Close the sawn end of an aluminium arm that holds a solar panel. People grab these ends when they unfold the arms, and glass slides past them. Sun, rain and frost; no other load. Four of this hand go on each tracker, so 8,000 a year.

The arm's end is a channel. Measure from the middle of its base, on the outer face:
- base 42 mm wide and 8 mm thick;
- web along one edge, 4.3 mm thick, total height 25 mm, its two outer corners chamfered by 6 mm;
- lip 3 mm thick at the top, reaching 9 mm past the middle, with a 6 x 6 mm gusset in the corner between it and the web.

The base has two hollows, both 5.6 mm high and centred 4 mm up. The one on the web's side has round ends and runs from 6 to 14.5 mm off the middle. The other runs from 6 to 19.8 mm on the open side. The panel's edge may run on through the channel, so that must stay open. The cap has to go on by hand and stay on.

The base's two hollows are the only places to hold on to, so the cap grips there and needs no screw or glue.

TPE is soft enough to push in and to be kind to hands and glass. At this number it is moulded in one piece.

Two oval plugs, 8 mm long, enter the hollows. Each has two ring barbs that stand 0.4 mm proud, so 6.4 mm of rubber is squeezed into a 5.6 mm gap. The barbs slope so that they slide in more easily than out. With two plugs, the cap can't twist either. The plugs are hollow with walls of about 1.5 mm, which lets them give and keeps thick spots out of the moulding.

The face plate is 2 mm thick and follows the channel's own outline, so the panel's path stays open. Since that outline has a web on one side only, the cap is handed. The corners where the plugs meet the plate are relieved, so that the plate lies flat on the sawn end.

The part in FreeCAD (millimetres):

```python
"""Arm cap right."""

import math

import FreeCAD as App
import Part
from FreeCAD import Vector

MOULD_BLEND = 0.6  # inside corners of mouldings
BARB = 0.4  # on the plugs of the soft end caps
ARM_WIDTH = 42
ARM_DEPTH = 25
ARM_BED = 8
ARM_LIP = 9
ARM_CHAMFER = 6
ARM_CAP = 2
ARM_WALL, ARM_SKIN, ARM_CORE, ARM_PLUG = 4.3, 1.2, 12, 8
LIP_THICK = 3
ARM_GUSSET = 6
ARM_HEEL = 6.5
ARM_VOID_R = ARM_BED / 2 - ARM_SKIN
ARM_PLUGS = [[(s * u, ARM_BED / 2) for u in (ARM_CORE / 2 + ARM_VOID_R, ARM_WIDTH / 2 - wall - ARM_VOID_R)] for s, wall in ((-1, ARM_HEEL), (1, ARM_SKIN + BARB))]
SIDE = Vector(1, 0, 0)


def outline(corners, x, inset=0):
    """A counterclockwise polygon across the x axis, moved inward by the inset; a third number rounds that corner."""
    points = [Vector(x, c[0], c[1]) for c in corners]
    ends = []
    arcs = []
    for i, c in enumerate(corners):
        before = (points[i] - points[i - 1]).normalize()
        after = (points[(i + 1) % len(points)] - points[i]).normalize()
        inward = SIDE.cross(before) + SIDE.cross(after)
        spread = 1 + before.dot(after)
        corner = points[i] + inward * (inset / spread)
        if len(c) > 2 and c[2] > 0:
            turn = before.cross(after).dot(SIDE)
            sign = 1 if turn > 0 else -1
            r = c[2] - sign * inset
            reach = r * abs(turn) / spread
            start, end = corner - before * reach, corner + after * reach
            centre = corner + inward * (sign * r / spread)
            middle = centre - inward * (sign * r / inward.Length)
            arcs.append(Part.Arc(start, middle, end).toShape())
        else:
            start = end = corner
            arcs.append(None)
        ends.append((start, end))
    edges = []
    for i, arc in enumerate(arcs):
        if arc:
            edges.append(arc)
        edges.append(Part.LineSegment(ends[i][1], ends[(i + 1) % len(ends)][0]).toShape())
    return Part.Wire(edges)


def slab(x0, x1, y0, y1, r=0):
    return [(x0, y0, r), (x1, y0, r), (x1, y1, r), (x0, y1, r)]


def stroke(width, line, x):
    """A round-ended slot from point to point."""
    a, b = [Vector(x, u, v) for u, v in line]
    along = (b - a).normalize() * (width / 2)
    across = SIDE.cross(along)
    return Part.Wire([
        Part.LineSegment(a - across, b - across).toShape(),
        Part.Arc(b - across, b + along, b + across).toShape(),
        Part.LineSegment(b + across, a + across).toShape(),
        Part.Arc(a + across, a - along, a - across).toShape(),
    ])


def edges_at(shape, x):
    return [e for e in shape.Edges if all(abs(v.X - x) < 1e-4 for v in e.Vertexes)]


def pull(width, lines, start, end, taper, nose=0):
    """Solid strokes from start to end along x; the taper is their draft toward the end, the nose a radius round that end."""
    solids = []
    inset = abs(end - start) * math.tan(math.radians(taper))
    for line in lines:
        solid = Part.makeLoft([stroke(width, line, start), stroke(width - 2 * inset, line, end)], True, True)
        if nose:
            solid = solid.makeFillet(nose, edges_at(solid, end))
        solids.append(solid)
    return solids


def arm_section():
    """The arm's outline: a channel that opens toward +y."""
    half, c, wall, lip = ARM_WIDTH / 2, ARM_CHAMFER, ARM_WALL - ARM_WIDTH / 2, ARM_DEPTH - LIP_THICK
    return [(c - half, 0), (half, 0, 0.5), (half, ARM_BED, 1), (wall, ARM_BED, 2), (wall, lip - ARM_GUSSET, 4), (wall + ARM_GUSSET, lip, 6),
            (ARM_LIP, lip, 0.5), (ARM_LIP, ARM_DEPTH, 0.5), (c - half, ARM_DEPTH), (-half, ARM_DEPTH - c), (-half, c)]


def arm_voids(grow, depth, taper):
    """The base's two hollows, on both sides of its solid middle; the web stands on a solid heel"""
    low, high, core, side = ARM_SKIN - grow, ARM_BED - ARM_SKIN + grow, ARM_CORE / 2 - grow, ARM_WIDTH / 2 - ARM_SKIN + grow
    corners = slab(core, side, low, high, 0.8)
    inset = depth * math.tan(math.radians(taper))
    void = Part.makeLoft([outline(corners, 0), outline(corners, -depth, inset)], True, True)
    return [void] + pull(high - low, ARM_PLUGS[:1], 0, -depth, taper)


def make_arm_cap_right():
    """Two hollow oval plugs with ring barbs are pressed into the arm's voids."""
    d = ARM_BED - 2 * ARM_SKIN
    section = arm_section()
    p = Part.makeLoft([outline(section, 0), outline(section, ARM_CAP, ARM_CAP * math.tan(math.radians(1)))], True, True)
    p = p.fuse(pull(d, ARM_PLUGS, 0, -ARM_PLUG, 0.7, nose=0.5)).removeSplitter()

    # the roots of the plugs
    roots = [e for e in edges_at(p, 0) if -15 < e.CenterOfMass.y < 20 and 1 < e.CenterOfMass.z < 7]
    p = p.makeFillet(MOULD_BLEND, roots)

    # the blends are trimmed to 0.1 mm past the edges of the voids
    rim = Part.makeBox(1, ARM_WIDTH, ARM_BED, Vector(-1, -ARM_WIDTH / 2, 0))
    p = p.cut(rim.cut(arm_voids(0.1, 1, 3))).removeSplitter()

    for x in (-2.5, -5):
        p = p.fuse(pull(d + 2 * BARB, ARM_PLUGS, x, x - 2, 15)).removeSplitter()
    return p.cut(pull(d - 3, ARM_PLUGS, -ARM_PLUG, 0, 1, nose=MOULD_BLEND)).removeSplitter()


result = make_arm_cap_right()
Part.show(result)
```
